Exhaust air from a server rack gives up its heat to water in copper tubes. This part is the extended surface round the tubes in the hinge-side half of the coil.

- Each of five bays is 325.1 mm long between steel sheets. Several packs may share a bay.
- Height: 0 at the rail to 293.7 mm, where the other half begins. Depth: 82.5 mm.
- 27 tubes, nine in a row at 31.75 mm pitch. Rows are 13.7, 41.2 and 68.7 mm from the front; the outer rows start at 15.9 mm, the middle one at 31.75 mm.
- Tubes slide in at 9.52 mm diameter, 1.7 m long, and are then expanded to 9.88 mm.
- At least 5 m² of surface in each half bay, with half the section open at every tube row. Air comes at about 0.9 m/s, pushed by server fans only.
- The press takes dies up to 300 mm across.
- 1,200 coils a year.

Five square metres in half a bay calls for thin plates, closely spaced. I use 0.15 mm aluminium 1050 at 2.54 mm pitch: 128 plates in a bay give 5.9 m² with their collars, and 65% of the section stays open at a tube row.

A plate of 82.5 × 293.7 mm fits the die whole. The press pierces the 27 holes, draws a collar round each, cuts off and stacks. The collars are 2.39 mm high and butt against the next plate, so they set the gap without spacers. That is a quarter of the hole's diameter, a modest draw. Their 9.8 mm bore lets a long tube through with 0.28 mm of play and is 0.08 mm tight once the tube is expanded, which makes the thermal contact.

Thirty-two plates form a pack 81.3 mm thick, and four packs fill a bay. The front edge has a small notch, 4 mm wide and 1 mm deep, at each tube of the front row.

The part in FreeCAD (millimetres):

```python
"""Bottom fin pack, lying on its first plate.

x is the depth from the front (ROW_Y), y the height from the rail (ROW_Z); the plates stack along z, the way the tubes run.
"""

import FreeCAD as App
import Part
from FreeCAD import Vector
from math import cos, radians

PITCH = 31.75
CIRCUITS = 18
ROWS = 3
STAGGER = 30  # the middle row lies half a pitch higher
ROW_PITCH = PITCH * cos(radians(STAGGER))
ROW_Y = [(row + 0.5) * ROW_PITCH for row in range(ROWS)]
ROW_Z = [PITCH / 2, PITCH, PITCH / 2]
HOLES = [(y, z + i * PITCH) for y, z in zip(ROW_Y, ROW_Z) for i in range(CIRCUITS)]
DEPTH = ROWS * ROW_PITCH
HEIGHT = (CIRCUITS + 0.5) * PITCH
FIN_T, FIN_RIM_T = 0.15, 0.13  # the collars are modelled with a slight taper; the die leaves them straight
FIN_PITCH = 2.54  # 10 fins an inch
FIN_GAP = FIN_PITCH - FIN_T
FINS = 32
SEAMS = [0, HEIGHT / 2, HEIGHT]  # the fin die is 300 across, so each fin is two plates of 27 holes
RIPPLE_W, RIPPLE_DEPTH = 4, 1  # in the front edge, at each tube; the fins are otherwise flat, not corrugated
PACK = FINS * FIN_PITCH
COLLAR_D = 9.8


def fin_holes(half):
    return [(y, z - SEAMS[half]) for y, z in HOLES if SEAMS[half] < z < SEAMS[half + 1]]


def fin_outline(half):
    height = SEAMS[half + 1] - SEAMS[half]
    ripples = [point for y, z in reversed(fin_holes(half)) if y == ROW_Y[0]
               for point in ((0, z + RIPPLE_W / 2), (RIPPLE_DEPTH, z), (0, z - RIPPLE_W / 2))]
    return [(0, 0), (DEPTH, 0), (DEPTH, height), (0, height), *ripples]


half = 0

collars = [
    Part.makeCone(COLLAR_D / 2 + FIN_T, COLLAR_D / 2 + FIN_RIM_T, FIN_GAP, Vector(y, z, 0))
    for y, z in fin_holes(half)
]
gap = Part.makeBox(2 * HEIGHT, 2 * HEIGHT, FIN_GAP, Vector(-HEIGHT, -HEIGHT, 0)).cut(collars)
gaps = [gap.translated(Vector(0, 0, i * FIN_PITCH + FIN_T)) for i in range(FINS)]

points = [Vector(x, y, 0) for x, y in fin_outline(half)]
outline = Part.makePolygon(points + points[:1])
bores = [Part.makeCylinder(COLLAR_D / 2, PACK, Vector(y, z, 0)) for y, z in fin_holes(half)]
pack = Part.Face(outline).extrude(Vector(0, 0, PACK)).cut(bores).cut(gaps)

result = pack
Part.show(result)
```
